This is the rear half of the shell round a small robot's right shin, made 60 times a year. With the ankle axis as datum, the front half meets it on the plane through ankle and knee (62 mm above) and offers two spigots, 4 mm across and 1 high with pilots for 2.2 screws, 31 up at 20 inward and 27 outward; a metal bracket inside has its rear face 16.5 behind that plane, with M2.5 nuts 35 up and 5.5 to each side. Round covers of 21 mm sit over the ankle's ends, 23.4 inward and 32.8 outward, above 17.4 mm access holes; the thigh, about 50 mm across, folds back by 43 degrees, the foot swings by 20 each way, and the two halves may differ by 0.3 mm over 50.

At 60 a year a mould for one shell doesn't pay, so it is sintered in PA12, show face down, then tumbled, filled and painted. The wall is 1.6 mm, because the bracket carries the leg and the shell only its own knocks.

The bracket's two nuts hold this half first, through a boss that reaches in to the web. The front half then closes on it. Since the halves may not match, one spigot enters a round socket and the other a slot 0.8 mm longer than wide, and the screws pass 2.7 mm holes. Their heads sink into counterbores from behind.

The upper rim falls from about 57 mm above the ankle near the seam to about 47 at the calf, where the thigh folds back. The lower rim rises toward the heel for the foot's swing. Flat seats on rings 1.8 and 6 mm thick take the two ankle covers, each shared half and half with the front shell.

The model, in FreeCAD:

```python
"""Right shin back.

The origin lies on the floor, 27 under the ankle axis; y = 0 is the seam and +y points to the rear.
It is drawn as the left one, with +x outward, and mirrored at the end.
"""

import math
import FreeCAD as App
import Part
from FreeCAD import Vector

KNEE_Z = 89
ANKLE_Z = 27
THIN = 1.6
SPLIT = 0.1
PLAY = 0.2
SEAM_W, SEAM_DEPTH = 0.7, 0.5  # panel lines
SHEET = 1.5
M25 = 2.7
SMALL_WIDE = (2.7, 4.8, 6.4)
SOCKET_SLOT = 0.8
SHIN = ((13, -21, 31, -28, 28, 2.2), (22, -24.6, 35.6, -30, 30, 2.2), (35, -26.5, 38, -31, 31, 2.2), (50, -26.5, 36.5, -30.5, 30.5, 2.2),
    (65, -26, 34, -30, 30, 2.2), (80, -25, 30.5, -29, 29, 2.25), (90, -24.5, 28, -28.2, 28.2, 2.3), (100, -24, 26, -27.4, 27.4, 2.3))
SHIN_SIDE = ((-40, 48), (-28.6, 48), (-23.5, 34), (-12, 19.5), (0, 14.5), (10, 20), (19, 31), (40, 33), (40, 69.5), (8, 83), (-8, 85.5), (-18, 90.5), (-26, 96), (-40, 97))
SHIN_MID = (KNEE_Z + ANKLE_Z) / 2
SHIN_WEB_Y = 15
SHIN_WEB_HOLES = ((-5.5, 62), (5.5, 62))
SHIN_BOSSES = (-20, 27)
CAP_D = 21
CAP_HOLE = 17.4
CAP_SEATS = (-23.4, 32.8)
CAP_FLOORS = (1.8, 6)  # the rings under the inner and the outer cap
X = Vector(1, 0, 0)
Y = Vector(0, 1, 0)


def outline(points, radius=0):
    """A closed face through (u, v) or (u, v, radius), counter-clockwise, with round corners."""
    corners = []
    for before, here, after in zip([points[-1], *points[:-1]], points, [*points[1:], points[0]]):
        p = Vector(*here[:2])
        a, b = (Vector(*before[:2]) - p).normalize(), (Vector(*after[:2]) - p).normalize()
        half, mid = a.getAngle(b) / 2, (a + b).normalize()
        r = here[2] if len(here) > 2 else radius
        corners.append((p + a * (r / math.tan(half)), p + mid * (r / math.sin(half) - r), p + b * (r / math.tan(half)), r))
    edges = []
    for (start, middle, end, r), following in zip(corners, [*corners[1:], corners[0]]):
        if r:
            edges.append(Part.Arc(start, middle, end).toShape())
        if (following[0] - end).Length > 1e-6:
            edges.append(Part.LineSegment(end, following[0]).toShape())
    return Part.Face(Part.Wire(edges))


def oblong(u0, u1, v0, v1, radius=0):
    return outline(((u0, v0), (u1, v0), (u1, v1), (u0, v1)), radius)


def prism(sketch, axis, a, b):
    """Extrudes a face from a to b along an axis: (u, v) is (y, z) across X and (x, z) across Y."""
    turn = App.Rotation(Vector(1, 1, 1), 120) if axis == X else App.Rotation(X, 90)
    return sketch.transformed(App.Placement(axis * a, turn).toMatrix()).extrude(axis * (b - a))


def post(spot, d, axis, a, b):
    """A cylinder from a to b along an axis."""
    u, v = spot
    base = Vector(a, u, v) if axis == X else Vector(u, a, v)
    return Part.makeCylinder(d / 2, abs(b - a), base, axis * (b - a))


def even(rows, count):
    """Rows at even steps, on curves through the given ones that never overshoot."""
    steps = [math.hypot(b[0] - a[0], max(abs(v - u) for u, v in zip(a[1:5], b[1:5]))) for a, b in zip(rows, rows[1:])]
    rates = [[(v - u) / h for u, v in zip(a, b)] for a, b, h in zip(rows, rows[1:], steps)]
    slopes = [rates[0], *([2 * p * q / (p + q) if p * q > 0 else 0 for p, q in zip(a, b)] for a, b in zip(rates, rates[1:])), rates[-1]]
    run = [sum(steps[:i]) for i in range(len(steps) + 1)]
    for i in range(count):
        s = i * run[-1] / (count - 1)
        k = min(sum(r <= s for r in run) - 1, len(steps) - 1)
        t, h = (s - run[k]) / steps[k], steps[k]
        yield [(1 + 2 * t) * (1 - t) ** 2 * a + t * (1 - t) ** 2 * h * p + t * t * (3 - 2 * t) * b + t * t * (t - 1) * h * q
            for a, b, p, q in zip(rows[k], rows[k + 1], slopes[k], slopes[k + 1])]


def spline(points, start, end):
    """A cubic spline through points at the parameters 0, 1, 2..., with the given end derivatives."""
    last = len(points) - 1
    poles = [points[0], points[0] + start * (1 / 3), *points[1:-1], points[-1] - end * (1 / 3), points[-1]]
    for _ in range(40):  # settles the inner poles
        for i in range(1, last):
            before = 1 / 4 if i == 1 else 1 / 6
            after = 1 / 4 if i == last - 1 else 1 / 6
            poles[i + 1] = (points[i] - poles[i] * before - poles[i + 2] * after) * (1 / (1 - before - after))
    curve = Part.BSplineCurve()
    curve.buildFromPolesMultsKnots(poles, [4] + [1] * (last - 1) + [4], [float(i) for i in range(last + 1)], False, 3)
    return curve.toShape()


def skin(rows, depth=0):
    """A smooth solid along Z through the rows, or the solid that lies depth under it, with open ends."""
    low, high = rows[0][0], rows[-1][0]
    start, end = low - depth * 0.1, high + depth * 0.1
    sections = []
    for z, x0, x1, y0, y1, n in even(rows, 2 * len(rows) - 2):
        a, b = (x1 - x0) / 2 - depth, (y1 - y0) / 2 - depth
        centre = Vector((x0 + x1) / 2, (y0 + y1) / 2, start + (z - low) * (end - start) / (high - low))
        turns = [(math.cos(k * math.pi / 12), math.sin(k * math.pi / 12)) for k in range(13)]
        arc = [Vector(a * c, b * s, 0) * (abs(c) ** n + abs(s) ** n) ** (-1 / n) for c, s in turns]
        way = Y * (b * math.pi / 12)
        sections.append(Part.Wire([spline([centre + p * s for p in arc], way * s, way * -s) for s in (1, -1)]))
    return Part.makeLoft(sections, True, False, False, 8)


def shin_shell():
    outer = skin(SHIN)
    shell = outer.cut(skin(SHIN, THIN))
    within = skin(SHIN, 0.3)
    for seat, floor, s in zip(CAP_SEATS, CAP_FLOORS, (-1, 1)):
        spot = (0, ANKLE_Z)
        shell = shell.fuse(post(spot, CAP_D + 3.6, X, seat - s * floor, seat + s * 6).common(within))
        shell = shell.cut(post(spot, CAP_D + PLAY, X, seat, seat + s * 8))
        shell = shell.cut(post(spot, CAP_HOLE, X, seat - s * (floor + 2), seat))
    under = skin(SHIN, SEAM_DEPTH)
    for x in (-40, 20):  # a small plate at each side of the knee
        plate = prism(oblong(-9, 9, 74.5, 95, 2), X, x, x + 22)
        plate = plate.cut(prism(oblong(-9 + SEAM_W, 9 - SEAM_W, 74.5 + SEAM_W, 96, 1.3), X, -50, 50))
        shell = shell.cut(plate.cut(under))
    side = outline([(*p, 0 if abs(p[0]) == 40 else 2 if p[1] == 48 else 10) for p in SHIN_SIDE])
    return shell.common(prism(side, X, -40, 50))


def clamp_bosses(shell, spots, size, within, grip=3):
    """Bosses that meet on the seam, with a counterbore and a socket where the screw's head lies.

    A round socket locates the shells, and a slot along x clocks them however they have shrunk.
    """
    clear, bore, boss = size
    seat = bore - 0.6
    slot = oblong(-(seat + SOCKET_SLOT) / 2, (seat + SOCKET_SLOT) / 2, -seat / 2, seat / 2, seat / 2)
    sockets = (
        post(spots[0], seat, Y, 0, 1.2),
        prism(slot, Y, 0, 1.2).translated(Vector(spots[1][0], 0, spots[1][1])),
    )
    for spot, socket in zip(spots, sockets):
        shell = shell.fuse(post(spot, boss, Y, 0, 90).common(within))
        shell = shell.cut(socket)
        shell = shell.cut(post(spot, clear, Y, 0, grip))
        shell = shell.cut(post(spot, bore, Y, grip, 100))
    return shell


def make_left_shin_back():
    # all that lies behind the seam
    shell = shin_shell().common(Part.makeBox(300, 150 - SPLIT, 600, Vector(-150, SPLIT, -150)))
    within = skin(SHIN, 1)
    shell = clamp_bosses(shell, [(x, SHIN_MID) for x in SHIN_BOSSES], SMALL_WIDE, within)
    (x, z), face = SHIN_WEB_HOLES[1], SHIN_WEB_Y + SHEET
    shell = shell.fuse(prism(oblong(-x - 4.5, x + 4.5, z - 4.5, z + 4.5, 4), Y, face, 40).common(within))
    for spot in SHIN_WEB_HOLES:
        shell = shell.cut(post(spot, M25, Y, face, 40))
        shell = shell.cut(post(spot, 5.8, Y, face + 3, 40))
    return shell.removeSplitter()


part = make_left_shin_back()

result = part.mirror(Vector(0, 0, 0), X)
Part.show(result)
```
